If a robot's first axis runs past its limit at full speed, about 2.2 kJ has to go somewhere. A steel dog slides in a slot in the base, and at each end it pushes a sacrificial piece against the slot's end wall. Design that piece.

It stands in a round seat in the dog, 25.5 mm across and 5 mm deep. When the arm is about 2° past its limit, the seat's floor is 73 mm from the end wall, and the piece should just touch. From there it may shorten by 44 mm. The slot is 38 mm wide and 32.5 mm deep, with the seat at mid-height. The force should stay below about 80 kN to spare the castings. The slot is wet at times. After an overrun the piece is thrown away. Two per robot, 300 a year.

2.2 kJ over 44 mm is a mean force of 50 kN. A rubber or spring buffer of this size would not absorb that and would throw the arm back. A thin tube that folds along its length does absorb it, and stays folded.

I use annealed 304 tube, which stretches far before it tears and does not rust in the slot. The seat sets the outside at 25.4 mm. With a 2.4 mm wall the section is 173 mm², so 50 kN means 288 MPa, a level at which annealed 304 yields and folds. I expect 50 to 70 kN, to be proved by crushing samples.

The length is 73 mm. Of the 68 mm outside the seat, 24 mm remain for the folded stack after the full stroke. Packed into that, the wall makes folds about 8 mm wide, mostly outward, and the stack grows to about 33 mm across. It may rub in the 32.5 mm depth of the slot and raise the force, so the samples must be crushed in a covered slot of the same section. The ends are sawn square so that the load starts evenly. The 0.1 mm of play in the seat takes retaining compound.

The part in build123d (millimetres):

```python
"""Crush tube."""

from build123d import *

CRUSH_TUBE = (25.4, 2.4, 73)
UP = (Align.CENTER, Align.CENTER, Align.MIN)


def plain(d, z0, z1, spots=((0, 0),), mode=Mode.ADD):
    """Plain cylinders along z, in the part that is being built."""
    with Locations(*((u, v, z0) for u, v in spots)):
        Cylinder(d / 2, z1 - z0, align=UP, mode=mode)


def hollow(d, z0, z1, spots=((0, 0),)):
    plain(d, z0, z1, spots, Mode.SUBTRACT)


def make_ring(bore, d, z0, z1):
    with BuildPart() as part:
        plain(d, z0, z1)
        hollow(bore, z0, z1)
    return part.part


d, wall, length = CRUSH_TUBE

result = make_ring(d - 2 * wall, d, 0, length)
```
